Please design the last gear before the wheel. A 16-tooth pinion, module 3, 20° pressure angle, shifted outward by 0.25 module, drives it at right angles; the wheel must turn 1.875 times slower than the pinion. At stall 31 N m reaches the axle.

From the point where the axes cross, along the axle: a shoulder at 10 mm, then a 20.01 mm journal, and a shim with a bearing from 31.5 mm. The key is 6 × 6 × 20 and stands 2.5 mm out of the journal. The pinion's teeth start 35 mm from the axle's line. The gear goes in through a 97 mm opening and runs in grease.

Four per carriage make 480 a year. Weight counts, as two people lift the carriage.

Sixteen teeth times 1.875 gives 30. At module 3 the gear is 91.8 mm over its tips, so it passes the 97 mm opening with 2.6 mm all round.

The hub uses the whole length from shoulder to shim, 21.5 mm, because the key needs it: 31 N m / 10 mm is about 3,100 N, on 14 × 2.2 mm, or 101 MPa. The hub is 31 mm across and stays well inside the pinion's toe.

Between hub and toothed rim, a web of 4.5 mm at the back replaces solid steel, with six 9 mm holes through it.

It is 16MnCr5. Cones and bore are turned in one chucking so the teeth run true to the axle. Web and teeth are milled and the keyway is broached with 0.5 mm corners for the quench; then it is case-hardened and ground.

The part in FreeCAD (millimetres):

```python
"""Wheel gear."""

import math
import FreeCAD as App
import Part
from FreeCAD import Vector

LEAD = 0.5  # lead-in and edge chamfer
GEAR_PLAY = 0.03  # over the journal's nominal size
GEAR_CORNER = 0.5  # radius in the keyway's corners, for the quench
AXLE_BEARING = (20, 42, 12)  # 6004
SHIM = 0.5  # each is picked from 0.3 to 0.8: a gear's shim sets its mesh, then a bearing's shim the end play
DRIVE_KEY = (6, 20, 3.5, 2.8)
PRESSURE_ANGLE = 20
BACKLASH = 0.1  # in modules, at the heel; the cutter's ridges and the quench take about half of it
ADDENDUM, DEDENDUM, SHIFT = 0.9, 1.25, 0.25  # in modules; the pinions are shifted out
WHEEL_MESH, WHEEL_MODULE = (30, 16), 3
LID_FLOOR = -44
WHEEL_GEAR_BACK = -(LID_FLOOR + AXLE_BEARING[2] + SHIM)  # inboard of the cones' apex
WHEEL_GEAR_FRONT, WHEEL_GEAR_WEB, WHEEL_GEAR_HUB_D, WHEEL_GEAR_TOE_D = 10, 27, 31, 69
WEB_HOLES, WEB_HOLE_D, WEB_CIRCLE = 6, 9, 49

ORIGIN, AXIS = Vector(0, 0, 0), Vector(0, 0, 1)


def section(points):
    """Half the section of a turned piece, from (radius, z). A third number at a corner is its chamfer or, if negative, its radius."""
    sharp = [Vector(p[0], 0, p[1]) for p in points]
    corners = []
    for i, (p, corner) in enumerate(zip(points, sharp)):
        if len(p) == 2:
            corners.append([corner])
            continue
        size = p[2]
        before = (sharp[i - 1] - corner).normalize()
        after = (sharp[(i + 1) % len(sharp)] - corner).normalize()
        if size > 0:
            corners.append([corner + before * size, corner + after * size])
        else:
            radius, half = -size, before.getAngle(after) / 2
            reach = radius / math.tan(half)
            middle = corner + (before + after).normalize() * (radius / math.sin(half) - radius)
            corners.append([corner + before * reach, middle, corner + after * reach])
    edges = []
    for corner, following in zip(corners, corners[1:] + corners[:1]):
        if len(corner) == 2:
            edges.append(Part.LineSegment(*corner).toShape())
        elif len(corner) == 3:
            edges.append(Part.Arc(*corner).toShape())
        edges.append(Part.LineSegment(corner[-1], following[0]).toShape())
    return Part.Face(Part.Wire(edges))


def keyway(key, d, height):
    """A hub's keyway, toward +x."""
    depth = d / 2 + key[3]
    slot = Part.makeBox(depth, key[0], height, Vector(0, -key[0] / 2, 0))
    corners = [e for e in slot.Edges if e.CenterOfMass.x > depth - 0.01 and abs(e.CenterOfMass.y) > 0.01]
    return slot.makeFillet(GEAR_CORNER, corners)


class Bevel:
    def __init__(self, teeth, mate, module):
        shift = SHIFT if teeth < mate else -SHIFT
        self.teeth, self.module = teeth, module
        self.cone = math.atan2(teeth, mate)
        self.distance = module * math.hypot(teeth, mate) / 2
        self.base = math.asin(math.sin(self.cone) * math.cos(math.radians(PRESSURE_ANGLE)))
        self.tip = self.cone + math.atan((ADDENDUM + shift) * module / self.distance)
        self.root = self.cone - math.atan((DEDENDUM - shift) * module / self.distance)
        self.gap = (math.pi / 2 - 2 * shift * math.tan(math.radians(PRESSURE_ANGLE)) + BACKLASH / 2) / teeth

    def involute(self, angle):
        angle = max(angle, self.base)
        return math.acos(math.cos(angle) / math.cos(self.base)) / math.sin(self.base) - math.acos(math.tan(self.base) / math.tan(angle))

    def heel(self, angle):
        """(radius, z) on the back cone."""
        reach = self.distance / math.cos(angle - self.cone)
        return reach * math.sin(angle), reach * math.cos(angle)

    def flank(self, angle):
        """A point of the spherical involute of the gap about +x, in the plane that touches the back cone."""
        turn = self.gap + self.involute(angle) - self.involute(self.cone)
        ray = Vector(math.sin(angle) * math.cos(turn), math.sin(angle) * math.sin(turn), math.cos(angle))
        return ray * (self.distance / ray.dot(Vector(math.sin(self.cone), 0, math.cos(self.cone))))

    def gap_edges(self):
        """Root corner, then start, middle and end of the flank's arc."""
        low, high = max(self.base, self.root + 0.02), self.tip + 0.01
        return [self.flank(a) for a in (self.root, low, (low + high) / 2, high)]

    def gap_section(self, size):
        right = [p * size for p in self.gap_edges()]
        left = [Vector(p.x, -p.y, p.z) for p in right]
        return Part.Wire([
            Part.LineSegment(right[1], right[0]).toShape(),
            Part.LineSegment(right[0], left[0]).toShape(),
            Part.LineSegment(left[0], left[1]).toShape(),
            Part.Arc(*left[1:]).toShape(),
            Part.LineSegment(left[3], right[3]).toShape(),
            Part.Arc(*right[:0:-1]).toShape(),
        ])

    def gaps(self):
        gap = Part.makeLoft([self.gap_section(0.62), self.gap_section(1.12)], True, True)
        return [gap.rotated(ORIGIN, AXIS, (k + 0.5) * 360 / self.teeth) for k in range(self.teeth)]

    def crown(self, toe_r=None, toe_z=None):
        """The blank's corners from the toe's tip to the foot of the back cone."""
        toe = (toe_r, toe_r / math.tan(self.tip)) if toe_r else (toe_z * math.tan(self.tip), toe_z)
        return [toe, self.heel(self.tip), self.heel(self.root - 0.03)]


WHEEL_GEAR = Bevel(*WHEEL_MESH, WHEEL_MODULE)
WHEEL_CROWN = WHEEL_GEAR.crown(toe_r=WHEEL_GEAR_TOE_D / 2)
WHEEL_GEAR_PROFILE = (WHEEL_CROWN + [(WHEEL_CROWN[-1][0], WHEEL_GEAR_BACK)],
                      [(WHEEL_GEAR_TOE_D / 2, WHEEL_GEAR_WEB, -1), (WHEEL_GEAR_HUB_D / 2, WHEEL_GEAR_WEB, -1), (WHEEL_GEAR_HUB_D / 2, WHEEL_GEAR_FRONT),
                       ((AXLE_BEARING[0] + GEAR_PLAY) / 2, WHEEL_GEAR_FRONT, LEAD), ((AXLE_BEARING[0] + GEAR_PLAY) / 2, WHEEL_GEAR_BACK)])


def bevel_gear(bevel, profile, key, bore):
    outside, inside = profile
    gear = section(outside + inside[::-1]).revolve(ORIGIN, AXIS, 360)
    gear = gear.rotated(ORIGIN, AXIS, 180 / bevel.teeth)  # the seam lies in a gap and splits no tooth
    gear = gear.cut(bevel.gaps())
    return gear.cut(keyway(key, bore, outside[-1][1]))


gear = bevel_gear(WHEEL_GEAR, WHEEL_GEAR_PROFILE, DRIVE_KEY, AXLE_BEARING[0])
hole = Part.makeCylinder(WEB_HOLE_D / 2, WHEEL_GEAR_BACK - WHEEL_GEAR_FRONT + 1, Vector(WEB_CIRCLE / 2, 0, WHEEL_GEAR_FRONT))
gear = gear.cut([hole.rotated(ORIGIN, AXIS, k * 360 / WEB_HOLES) for k in range(WEB_HOLES)])

result = gear
Part.show(result)
```
